- Left half of a 5 kg sailplane's pod, boom and fin. Five a year, parked in full sun.
- Datum: seam x 0; y forward from the wing's leading edge; z up.
- Ends: motor bulkhead y 383 to 386, fin post y −1280, tailplane saddle from z 226.
- Inside: battery 42 × 136 × 44 mm, middle y 210, base z −30; 22 mm tube at z 11, y −1200 to −445. Tube and bonded carbon strips carry the boom's loads.
- Wing root face 66 mm out. Crossing to it (y, z): 13 mm sleeve (−68, 1), 9 mm boss (−135, −2), 16 × 8 plug (−105, −2), 10 × 3 tie (−44, −7).
- Through the top: 14 mm cup y −114, 6.34 mm aerial socket y −350.
- 8 mm pitot stem (175, 10); 12 mm lens looks down at x −15, y 116.
- Equipment lifts out upward, y 24 to 335. Elevator clevis (−1264, 216) needs hand access. Motor needs cooling air.
- Landing: 560 N, spread by formers.

The shell gives shape and encloses; tube and strips carry the boom. That allows a thin formed skin, 1.2 mm of ASA, which stands sunlight. At five a year one forming tool is cheap enough.

Pod, boom and fin are one piece, so no joint falls at the fin's foot, where tail loads enter. The pod is 60 mm wide from the seam at its fullest, 6 mm inside the wing's root face. Its sections are centred 1 mm past the seam, which gives the tool draft right up to the trimmed edge.

Openings are trimmed after forming and leave play for what passes through: 13.3 mm for the sleeve, 19 × 11 mm for the plug, 14 mm for the lens. The top is cut away over the equipment. Cooling air enters at the chin, through a notch 28 mm long that reaches up to 16 mm from the seam, and leaves through a slot 12 mm wide under the wing. The fin's upper rear corner is open, so the clevis can be unhooked.

CAD program (build123d, mm):

```python
"""Left shell."""

import math
from bisect import bisect
from functools import cache
from build123d import *

BUTT = 0.18  # bond line where two formed pieces meet edge to edge
SEAM = 1  # a half shell's section is centred this far past the seam, which gives its tool draft
POD = [  # y, half width, bottom, top
    (-1290, 11.5, -7, 25), (-1100, 15, -8, 26), (-800, 19, -11, 29), (-600, 23, -15, 32), (-500, 27, -19, 35),
    (-400, 33, -25, 39), (-300, 42, -36, 45), (-210, 52, -48, 51), (-100, 59, -61, 56), (0, 60, -66, 58),
    (100, 56, -65, 56), (200, 48, -58, 47), (300, 37, -45, 34), (350, 29.5, -35, 26), (398, 20.5, -24.5, 16.5)]
POD_WALL = 1.2
NOSE_Y = 388
FIN = [  # z, leading edge, thickest point, half thickness there, half thickness at the post
    (9, -1098, -1205, 10, 8), (30, -1120, -1207, 10, 8), (55, -1131, -1210, 9.8, 7.9), (240, -1184, -1231, 8, 6.8)]
FIN_TOP, POST_Y = 226, -1280
SILL, SILL_RADII = [(358, 42), (335, 24), (24, 40), (-30, 66)], (8, 100)  # y, z: front ramp, sill, and the rise to the back
AIR_INLET, AIR_OUTLET, AIR_SLOT = [(368, -34), (351, -35.5)], [(-136, -27), (-174, -27)], 12  # y, z: the chin is cut away under the motor, the flanks under the wing
CLEVIS_NOTCH = (-1256, 205, 6)  # y, z, radius: the fin is open beside the elevator's clevis, which is unhooked to take the tailplane off
CAMERA_AT, CAMERA_HOLE = (-15, 116), 14
AERIAL_Y = -350
AERIAL_HOLE = 6.5
PITOT_Y = 175
PITOT_Z = 10
PITOT_HOLE = 8.2
ROOT_X = 66
ROOT_Z = -4
INCIDENCE = 1.5
SLEEVE_D = 13
JOINER_AT, TIE_AT, PEG_AT, PLUG_AT = (-68, 7), (-44, -1.5), (-135, 5.5), (-105, 5)  # y, z at the root
TIE = (10, 3)
PLUG = (16, 8, 12)  # six-pin MPX plug and socket
RELEASE_Y = -114
CUP_D = 14
ROOT = Pos(ROOT_X, 0, ROOT_Z) * Rot(INCIDENCE, 0, 0)  # x along the joiner


def smooth(rows, at):
    """The other columns of rows where the first is at, on curves that never overshoot."""
    k = min(max(bisect([r[0] for r in rows], at) - 1, 0), len(rows) - 2)
    rates = [[(v - u) / (b[0] - a[0]) for u, v in zip(a[1:], b[1:])] for a, b in zip(rows, rows[1:])]
    slopes = [rates[0], *([2 * p * q / (p + q) if p * q > 0 else 0 for p, q in zip(a, b)] for a, b in zip(rates, rates[1:])), rates[-1]]
    h = rows[k + 1][0] - rows[k][0]
    t = (at - rows[k][0]) / h
    return [(1 + 2 * t) * (1 - t) ** 2 * a + t * (1 - t) ** 2 * h * p + t * t * (3 - 2 * t) * b + t * t * (t - 1) * h * q
            for a, b, p, q in zip(rows[k][1:], rows[k + 1][1:], slopes[k], slopes[k + 1])]


def steps(a, b, count):
    return [a + (b - a) * k / count for k in range(count + 1)]


def curve(points):
    return Edge.make_spline([Vector(p) for p in points], parameters=list(range(len(points))))


def loop(*runs):
    """A closed wire: a spline through each run of points (a single point is a corner), and straight lines between the runs."""
    edges = []
    for run, following in zip(runs, runs[1:] + runs[:1]):
        if len(run) > 1:
            edges.append(curve(run))
        if (Vector(run[-1]) - Vector(following[0])).length > 1e-6:
            edges.append(Edge.make_line(run[-1], following[0]))
    return Wire(edges)


def brick(xs, ys, zs):
    """A block between three pairs of coordinates."""
    spans = [sorted(pair) for pair in (xs, ys, zs)]
    return Solid.make_box(*(b - a for a, b in spans), Plane(tuple(a for a, _ in spans)))


def round_x(d, xs, y, z):
    """A round bar along x."""
    return Solid.make_cylinder(d / 2, abs(xs[1] - xs[0]), Plane((min(xs), y, z), z_dir=(1, 0, 0)))


def round_z(d, x, y, zs):
    """A round bar along z."""
    return Solid.make_cylinder(d / 2, abs(zs[1] - zs[0]), Plane((x, y, min(zs))))


def slot_between(a, b, width):
    with BuildSketch() as slot_face:
        SlotCenterPoint((Vector(a) + Vector(b)) / 2, b, width)
    return slot_face.sketch.face()


def flank(lead, crest, rear, height, rear_height, inset=0.0, cusp=False, floor=0.0):
    """(y, height) along one side of an aerofoil from its nose to rear, inset from the surface: an elliptic nose, then a convex or cusped run."""
    def point(t):
        if t <= 1:
            a = t * math.pi / 2
            y, h = crest + (lead - crest) * math.cos(a), height * math.sin(a)
            normal = (height * math.cos(a), (lead - crest) * math.sin(a))
        else:
            v, drop = t - 1, height - rear_height
            fall, rate = ((1 - math.cos(math.pi * v)) / 2, math.pi * math.sin(math.pi * v) / 2) if cusp else (v ** 1.8, 1.8 * v ** 0.8)
            return crest + (rear - crest) * v, height - drop * fall - inset * math.hypot(1, drop * rate / (crest - rear))
        return y - inset * normal[0] / math.hypot(*normal), h - inset * normal[1] / math.hypot(*normal)

    first = next(t for t in steps(0, 1, 400) if point(t + 1e-4)[1] > floor)
    points = [point(t) for t in steps(first, 1, 9) + steps(1, 2, 6)[1:]]
    return [(points[0][0], floor), *points[1:]]


def pod_arc(y, inset):
    """Points round the right half of the fuselage at y, from the keel to the back."""
    half, bottom, top = smooth(POD, y)
    return [((half + SEAM - inset) * math.sin(a) - SEAM, y, (top + bottom) / 2 - ((top - bottom) / 2 - inset) * math.cos(a)) for a in steps(0, math.pi, 14)]


@cache
def pod_body(inset=0.0, rear=POD[0][0], front=POD[-1][0]):
    """The right half of pod and boom between two stations; it reaches past the seam."""
    return Solid.make_loft([loop(pod_arc(y, inset)) for y in steps(rear, front, round((front - rear) / 20))])


def fin_flank(z, inset, floor=0.0):
    lead, crest, height, rear = smooth(FIN, z)
    return [(h - SEAM, y, z) for y, h in flank(lead, crest, POST_Y - 5 - inset, height + SEAM, rear + SEAM, inset, floor=floor)]


@cache
def fin_body(inset=0.0):
    """The right half of the fin; it reaches past the seam, the top and the post."""
    heights = [FIN[0][0] - inset + (FIN[-1][0] - FIN[0][0]) * t ** 1.4 for t in steps(0, 1, 12)]
    return Solid.make_loft([loop(run, [(-SEAM, run[-1][1], run[-1][2])]) for run in (fin_flank(z, inset) for z in heights)])


def root_point(place):
    """y and z in the aircraft of a place on the wing's root."""
    point = (ROOT * Pos(0, *place)).position
    return point.Y, point.Z


def other_hand(shape):
    return shape.mirror(Plane.YZ)


WALL_HOLES = [(root_point(JOINER_AT), SLEEVE_D + 0.3), (root_point(PEG_AT), 9.5)]
WALL_SLOTS = [(root_point(PLUG_AT), PLUG[0] + 3, PLUG[1] + 3, 2.5), (root_point(TIE_AT), TIE[0] + 3, TIE[1] + 2, 2)]


def canopy_opening():
    """The opening under the canopy, seen from the side."""
    with BuildSketch() as opening:
        with BuildLine():
            Polyline(*SILL, (SILL[-1][0], 90), (SILL[0][0], 90), close=True)
        make_face()
        for corner, radius in zip(SILL[1:3], SILL_RADII):
            fillet(opening.vertices().sort_by_distance(corner)[0], radius)
    return opening.sketch.face()


def side_openings():
    """Air inlet, air outlet and the notch at the elevator's clevis, seen from the side."""
    y, z, radius = CLEVIS_NOTCH
    return [slot_between(*AIR_INLET, AIR_SLOT), slot_between(*AIR_OUTLET, AIR_SLOT), window((y, POST_Y - radius - 1), (z, FIN_TOP + radius + 1), radius)]


@cache
def bare_shell():
    """The right half of pod, boom and fin, with the openings that both halves have."""
    keep = brick((BUTT / 2, 100), (POST_Y, NOSE_Y), (-100, FIN_TOP))
    with BuildPart() as shell:
        add(pod_body() & keep)
        add(fin_body() & keep)
        add(pod_body(POD_WALL), mode=Mode.SUBTRACT)
        add(fin_body(POD_WALL), mode=Mode.SUBTRACT)
        with BuildSketch(Plane.YZ.offset(-5)):
            add([canopy_opening(), *side_openings()])
            for centre, d in WALL_HOLES:
                with Locations(centre):
                    Circle(d / 2)
            for centre, *size in WALL_SLOTS:
                with Locations(centre):
                    RectangleRounded(*size)
        extrude(amount=80, mode=Mode.SUBTRACT)
        add([round_z(CUP_D + 0.25, 0, RELEASE_Y, (30, 70)), round_z(AERIAL_HOLE, 0, AERIAL_Y, (30, 70))], mode=Mode.SUBTRACT)
    return shell.part


def window(xs, ys, radius=0.0):
    """A rectangle between two pairs of coordinates."""
    width, height = abs(xs[1] - xs[0]), abs(ys[1] - ys[0])
    outline = Wire.make_rect(width - 2 * radius, height - 2 * radius)
    return Pos(sum(xs) / 2, sum(ys) / 2) * Face(outline.offset_2d(radius) if radius else outline)


with BuildPart() as shell:
    add(other_hand(bare_shell()))
    add([round_x(PITOT_HOLE, (-80, -20), PITOT_Y, PITOT_Z), round_z(CAMERA_HOLE, *CAMERA_AT, (-80, -40))], mode=Mode.SUBTRACT)

result = shell.part
```
